- Passes a servo's torque to a drone's right elevon. The joint closes by itself when the wing is pushed on, and opens when it is pulled off.
- Datum: a point on the hinge line; u outward along it, v forward, z up.
- Servo side: two round pins point outward from a face at u -1.2, at hinge height. One is at v -4.5, 7.5 long; the other at v 5.8, 5.5 long. Both are 2.6 mm thick at the face, taper by 0.6 degrees a side, and are pointed to 1 mm over their last 2 mm.
- Elevon side: a carbon tube, 5 outside, starts at u 10.5, v -7, z -5.6. The elevon's foam starts at u 23.2; its top is level with the hinge line and rises by 0.11 per mm aft of v -11.
- A hinge film, 22 wide and 0.1 thick, is glued on wing and elevon along the hinge line, from u 42 outward. The part must keep clear of it.
- Torque 0.06 N m lasting, 0.18 peak, both ways; slack shows as flutter.
- Pins may stand up to 20 degrees off as they enter.
- Sun, rain, 40 °C.
- 1,500 a year.

Torque should go from pins to tube without passing through foam. So one polycarbonate moulding has slots for the pins at its root and a sleeve for the tube, and two slides in the mould form them.

The pins drive up and down. In that direction the slots are only about 0.06 mm wider than the pins, to keep slack small. Along v they are 0.8 longer, which forgives errors of position. Flared mouths catch pins that stand askew.

The sleeve's wall is 1.3 at its inner end and thins to 1.14 at its mouth, since the bore has draft. It grips 12.5 mm of tube. At 0.18 N m the glue there sees 180 / (2.5 x 196 mm²) = 0.37 MPa, which is low for epoxy.

A paddle 1.6 thick runs on from the root over the foam, out to u 46.5, and follows its slope. Glued down, it keeps foam and tube together. A web, a rib and a round boss stiffen the root.

CAD program (FreeCAD, mm):

```python
"""Right coupler."""

import FreeCAD as App
import Part
from FreeCAD import Vector
import math


def tan(angle):
    return math.tan(math.radians(angle))


DRAFT = 1
FINE_DRAFT = 0.6
GLUE = 0.05  # play of the torque tube in its bore, on the diameter, at the inner end
ELEVON_CHORD = 58
TRAIL_HALF = 1.6
REFLEX = 3.5  # height of the trailing edge above the hinge line
FILM_T = 0.1
FILM_W = 22
LAND = -FILM_T / 2  # height of the flats that the film is glued on
STIFFENER_D = 5
STIFFENER_FROM = 10.5
STIFFENER_V = -7
STIFFENER_Z = -5.6
HORN_FACE = -1.2
HORN_REAR = -10
PINS = [(-4.5, 7.5), (5.8, 5.5)]
PIN_D = 2.6
SLOT_PLAY, SLOT_SLIDE, SLOT_MOUTH, SLOT_WALL = 0.06, 0.8, 0.8, 1.4
WEB_BACK, WEB_T, WEB_HALF, PAD_TO = -0.8, 1.8, 2.9, 10  # u of the coupler's root
PADDLE, PADDLE_T = [(1.5, 9), (13, 8), (26.5, 3), (40.5, -12.5), (46.5, -32)], 1.6  # u and v
KEEL_FROM, KEEL_TO, KEEL_WALL, KEEL_CORE = 8.7, 23, 1.3, (4.6, 1.4)  # the torque tube's sleeve under the paddle
BOSS_FROM, BOSS_R, BOSS_Z, RIB_H = 2.5, 2.4, 2, 1.2
ELEVON_SLOPE = (REFLEX + TRAIL_HALF - LAND) / (ELEVON_CHORD - FILM_W / 2)


def elevon_top(front, rear, rise=0.0):
    """The elevon's upper skin from v = front to v = rear: the film's flat, then the reflexed tail."""
    return [(front, LAND + rise), (-FILM_W / 2, LAND + rise), (rear, LAND + rise - (rear + FILM_W / 2) * ELEVON_SLOPE)]


def prism(points, direction):
    """A straight extrusion of the polygon through the points."""
    return Part.Face(Part.makePolygon(points + points[:1])).extrude(direction)


def slot_wire(u, v, z, length, height):
    """A slot's outline across the u axis, with its length along v."""
    r = height / 2
    c = length / 2 - r
    a, b = Vector(u, v - c, z + r), Vector(u, v + c, z + r)
    d, e = Vector(u, v + c, z - r), Vector(u, v - c, z - r)
    return Part.Wire([
        Part.LineSegment(a, b).toShape(),
        Part.Arc(b, Vector(u, v + c + r, z), d).toShape(),
        Part.LineSegment(d, e).toShape(),
        Part.Arc(e, Vector(u, v - c - r, z), a).toShape(),
    ])


def tapered_slot(start, end, v, z, length, height, taper):
    """A slot that narrows from u = start to u = end."""
    inset = 2 * abs(end - start) * tan(taper)
    mouth = slot_wire(start, v, z, length, height)
    bottom = slot_wire(end, v, z, length - inset, height - inset)
    return Part.makeLoft([mouth, bottom], True, True)


def paddle_prism():
    curve = Part.BSplineCurve()
    curve.interpolate([Vector(u, v, -12) for u, v in PADDLE])
    corners = [PADDLE[-1], (1.5, HORN_REAR), (WEB_BACK, HORN_REAR), (WEB_BACK, PADDLE[0][1]), PADDLE[0]]
    sides = Part.makePolygon([Vector(u, v, -12) for u, v in corners])
    outline = Part.Wire([curve.toShape()] + sides.Edges)
    return Part.Face(outline).extrude(Vector(0, 0, 24))


def pin_slots():
    """Close on the pins in the way that they drive, longer along the horn, and flared at their mouths."""
    high = PIN_D + SLOT_PLAY - 2 * (WEB_BACK - HORN_FACE) * tan(FINE_DRAFT)
    slots = []
    for v, length in PINS:
        for more, depth, taper in ((0, length, FINE_DRAFT), (2 * SLOT_MOUTH, 1.5 * SLOT_MOUTH, 40)):
            slots.append(tapered_slot(WEB_BACK, WEB_BACK + depth, v, 0, high + SLOT_SLIDE + more, high + more, taper))
    return slots


def keel_cores():
    """The torque tube's bore, and a slot that thins the wall above it."""
    depth = KEEL_TO - STIFFENER_FROM
    inner = STIFFENER_D / 2 + GLUE / 2
    bore = Part.makeCone(inner, inner + depth * tan(FINE_DRAFT), depth,
                         Vector(STIFFENER_FROM, STIFFENER_V, STIFFENER_Z), Vector(1, 0, 0))
    slot = tapered_slot(KEEL_TO, STIFFENER_FROM, STIFFENER_V, LAND - KEEL_CORE[1] / 2 - 0.1, *KEEL_CORE, FINE_DRAFT)
    return [bore, slot]


def keel(v, half, z, start, end):
    """A round-bottomed boss that hangs under the paddle, with its axis at v, z."""
    flare = (LAND - z) * tan(DRAFT)
    right, left = Vector(start, v + half, z), Vector(start, v - half, z)
    sides = Part.makePolygon([right, Vector(start, v + half + flare, LAND), Vector(start, v - half - flare, LAND), left])
    bottom = Part.Arc(left, Vector(start, v, z - half), right).toShape()
    return Part.Face(Part.Wire(sides.Edges + [bottom])).extrude(Vector(end - start, 0, 0))


def make_right_coupler():
    """In the hinge's frame. The paddle is glued on the elevon's root and the sleeve on its torque tube, so that no torque passes through foam."""
    front, rear, boss_v = PADDLE[0][1] + 1, PADDLE[-1][1] - 1, PINS[0][0]
    skin = elevon_top(front, rear) + elevon_top(front, rear, PADDLE_T)[::-1]
    coupler = prism([Vector(WEB_BACK, v, z) for v, z in skin], Vector(60, 0, 0))
    parts = []
    for low, to in ((LAND, PAD_TO), (-WEB_HALF, WEB_BACK + WEB_T)):  # root pad and web
        parts.append(Part.makeBox(to - WEB_BACK, front - HORN_REAR, WEB_HALF - low, Vector(WEB_BACK, HORN_REAR, low)))
    half = (PIN_D + SLOT_SLIDE) / 2 + SLOT_WALL
    for v, length in PINS:
        parts.append(keel(v, half, half - WEB_HALF - 0.4, WEB_BACK, WEB_BACK + length + WEB_T + 0.4))
    coupler = coupler.fuse(parts).removeSplitter()
    coupler = coupler.common(paddle_prism())

    sleeve = keel(STIFFENER_V, STIFFENER_D / 2 + KEEL_WALL, STIFFENER_Z, KEEL_FROM, KEEL_TO)

    tip = Vector(BOSS_FROM, boss_v, BOSS_Z)
    shoulder = Vector(BOSS_FROM + BOSS_R, boss_v + BOSS_R, BOSS_Z)
    middle = Vector(BOSS_FROM + BOSS_R - BOSS_R * math.sqrt(0.5), boss_v + BOSS_R * math.sqrt(0.5), BOSS_Z)
    sides = Part.makePolygon([shoulder, Vector(PAD_TO, boss_v + BOSS_R, BOSS_Z), Vector(PAD_TO, boss_v, BOSS_Z), tip])
    profile = Part.Face(Part.Wire(sides.Edges + [Part.Arc(tip, middle, shoulder).toShape()]))
    boss = profile.revolve(Vector(0, boss_v, BOSS_Z), Vector(1, 0, 0), 180)

    rib_points = [(WEB_BACK, WEB_HALF), (PAD_TO, WEB_HALF), (PAD_TO, WEB_HALF + RIB_H / 3), (WEB_BACK, WEB_HALF + RIB_H)]
    rib = prism([Vector(u, PINS[1][0] - 0.5, z) for u, z in rib_points], Vector(0, 1, 0))

    coupler = coupler.fuse([sleeve, boss, rib]).removeSplitter()
    return coupler.cut(pin_slots() + keel_cores())


result = make_right_coupler()
Part.show(result)
```
